- Seals the battery hatch of an inspection robot against drips and grit; it need not hold back rain or pressure.
- Opening in the plate below: 148 x 86 mm, corner radius 7, its two front corners cut at 45 degrees by about 18. The battery passes through it, so nothing may stand into it.
- Hatch lid above: same shape, 160 x 98 mm, on the same middle.
- Hard stops hold lid and plate 2.1 apart.
- The four stops stand 53 to each side of the middle and are 4.2 thick.
- Four finger screws close the lid. The seal may take up to 60 N in all.
- Opened at every battery change; 300 a year.

With a fixed gap of 2.1 mm, the free thickness decides the squeeze. Closed-cell foam of 3 mm is compressed by 0.9, or 30%: enough to follow a slightly bowed lid, without crushing the cells at each closing.

The ring uses the whole 6 mm between opening and lid edge. Its area is about 2,750 mm², and soft foam presses with some 20 kPa at this squeeze, so closing takes about 55 N. Harder foam would overrun the fingers' 60 N. The outside edge lies 49 mm from the middle, just clear of the stops.

Closed cells keep drips from soaking through. The ring is die-cut in one piece, so there is no joint to leak, and it is bonded to the lid. It comes away with it and leaves the opening free for the battery.

The model, in CadQuery:

```python
"""Hatch gasket."""

import cadquery as cq

BATTERY_SIZE = (142, 80, 70)
PACK_KEY = 16
HATCH_PLAY = 3
HATCH_LAP = 6
HATCH_FOAM = 3


def mirrored(points):
    """A closed outline from its left half."""
    return [*points, *((x, -y) for x, y in reversed(points))]


def pack_prism(margin, height):
    """The battery's outline, this much larger all round, extruded to a height."""
    x, y = BATTERY_SIZE[0] / 2, BATTERY_SIZE[1] / 2
    corners = mirrored([(-x, -y), (x - PACK_KEY, -y), (x, PACK_KEY - y)])
    return (
        cq.Workplane("XY")
        .polyline(corners)
        .close()
        .offset2D(margin, "intersection")
        .extrude(height)
        .edges("|Z")
        .fillet(4 + margin)
    )


gasket = pack_prism(HATCH_PLAY + HATCH_LAP, HATCH_FOAM).cut(pack_prism(HATCH_PLAY, HATCH_FOAM))

result = gasket
```
